In a robot arm's joint, this shaft carries the motor's magnets and drives a strain-wave reducer, with up to 2 Nm, while a 19.05 mm cable tube stands inside it without touching. From the front bearing's front face: bearings of 25 mm bore and 7 mm width at 0 and 40 mm; the reducer's input, 24 mm bore, from -33 to -4, bonded; a magnet ring of 30.1 mm bore from 10 to 37, bonded; an encoder ring of 24 mm bore from 67 to 70, bonded. Between rear bearing and encoder lies a slipping brake, whose two 0.9 mm thrust washers, at 61.1 and 64.9, must turn with the shaft and are pushed toward the encoder by a 140 N spring; 15 shafts a year.

The cable tube asks for a 20 mm bore, and the 24 mm rings leave only 2 mm of wall around it. That calls for steel: C45, turned in collets from both ends.

The diameters step down from the middle, so that everything slides on from its own end. The magnets sit on a 30 mm collar, with shoulders beside it for the bearings' inner rings. The seats are 25.01 mm, a light press. Both ends are 23.95 mm.

Two milled flats, 22.4 mm apart, drive the thrust washers. They need no key and leave 1.2 mm of wall, where 2 Nm makes about 2.5 MPa of shear. Behind the upper washer, a 1.3 mm groove holds a circlip that takes the spring's 140 N, so the encoder ring bears no load.

The part in CadQuery (millimetres):

```python
"""Large motor shaft. Two flats drive the brake's thrust washers.

The front bearing's front face is at z = 30, and the encoder's end points up.
"""

import cadquery as cq

face = -6
reducer = 28
sleeve = 71
bearing = (25, 37, 7)
collar, shaft_end, shaft_bore = 30, 24, 20
star = 92.5
flats, circlip = 22.4, (22.9, 1.2)
STAR = 1.9
SLIP = 0.05
SNUG = 0.01
THRUST = 0.91
LINING = 0.5

# Height of the front bearing's front face.
front_seat = reducer + 2
rear_seat = sleeve + 1 + bearing[2] - 2

# Heights of the lower and the upper thrust washer, between which the lined brake star slips.
clutch = (star - LINING - THRUST, star + STAR + LINING)

# Diameter, lower and upper wall, to DIN 471.
d, thick = circlip
above = clutch[1] + THRUST + thick
below = above - thick - 0.1

shaft_top = above + 2.8
flats_foot = clutch[0] - 0.6

# The motor shaft as turned.
end, seat, bore, low = (shaft_end - SLIP) / 2, (bearing[0] + SNUG) / 2, shaft_bore / 2, face + 3
first, second = front_seat + bearing[2], rear_seat - bearing[2] - 0.1

shaft = (
    cq.Workplane("XZ")
    .polyline([
        (bore, low), (end - 0.4, low), (end, low + 0.4),
        (end, reducer - 2), (seat, reducer - 1), (seat, first),
        (seat + 1.4, first), (seat + 1.4, first + 2), (collar / 2, first + 2),
        (collar / 2, second - 1), (seat + 1.4, second - 1), (seat + 1.4, second),
        (seat, second), (seat, clutch[0] - 2), (end, clutch[0] - 1),
        (end, shaft_top - 0.3), (end - 0.3, shaft_top), (bore, shaft_top),
    ])
    .close()
    .revolve(360, (0, 0), (0, 1))
)

circlip_groove = (
    cq.Workplane("XZ")
    .polyline([(d / 2, below), (end + 1, below), (end + 1, above), (d / 2, above)])
    .close()
    .revolve(360, (0, 0), (0, 1))
)

middle = (flats / 2 + shaft_end) / 2
flat_cuts = (
    cq.Workplane("XY", origin=(0, 0, flats_foot))
    .pushPoints([(0, middle), (0, -middle)])
    .rect(2 * shaft_end, shaft_end - flats / 2)
    .extrude(shaft_top + 1 - flats_foot)
)

result = shaft.cut(circlip_groove).cut(flat_cuts)
```
